Between a clock's front panel and its dial there is an open gap, through which dust could reach the hands and the eye could see into the case. Design the piece that closes it.

Datum: the panel's front face and the clock's axis.
- The panel is 1 mm thick, steel, with a 168 mm opening. A plate lies on its front face, so nothing may stand proud there.
- The dial's face lies 16 mm behind the datum. It carries soft foam, 163 to 171 mm in diameter and 4 mm thick when free, which should be squeezed by 25 to 40%.
- Inside, nuts reach out to a diameter of 161.3 mm.
- Outside, behind the panel, posts and nuts stand in to a diameter of 176 mm.

There is no load but the foam's. Make 2,000 a year.

The foam should end up 2.4 to 3.0 mm thick, so the piece must reach 13.0 to 13.6 mm back from the panel's front face. I make it 13.3 mm, which squeezes the foam to 2.7 mm, or 32%.

It is a strip of 1 mm DC01 steel, cut by laser and rolled to a hoop that is 168 mm outside when fitted. The steel can be tacked to the panel and painted with it. A cut tube of this size would waste material, and a machined ring more.

I leave a 0.5 mm gap between the ends when it is fitted. The hoop is rolled more open than that, to about 170 mm outside when free. It can then be sprung smaller, put into the opening and let go, so that it presses outward and holds itself for welding.

Its bore of 166 mm clears the nuts by more than 2 mm all round, and its edge presses on the middle of the foam's width.

The part in CadQuery (millimetres):

```python
"""Spacer ring.

Its rear edge, on the foam, is z = 0; the panel's front face is at z = 13.3, and +z points out of the clock's face.
"""

import cadquery as cq

sheet = 1
dial_depth = 16
ring_d, ring_gap = 168, 0.5  # the spacer ring is sprung into the case front, then its gap is welded
seal_fitted = 2.7
ring_h = dial_depth - seal_fitted


def make_ring(outer, bore, thickness):
    """Washers, spacers and other plain rings."""
    return cq.Workplane("XY").circle(outer / 2).circle(bore / 2).extrude(thickness)


ring = make_ring(ring_d, ring_d - 2 * sheet, ring_h).cut(
    cq.Workplane("XY", origin=(0, -ring_d / 2, 0)).box(ring_gap, 4 * sheet, 2 * ring_h)
)

result = ring
```
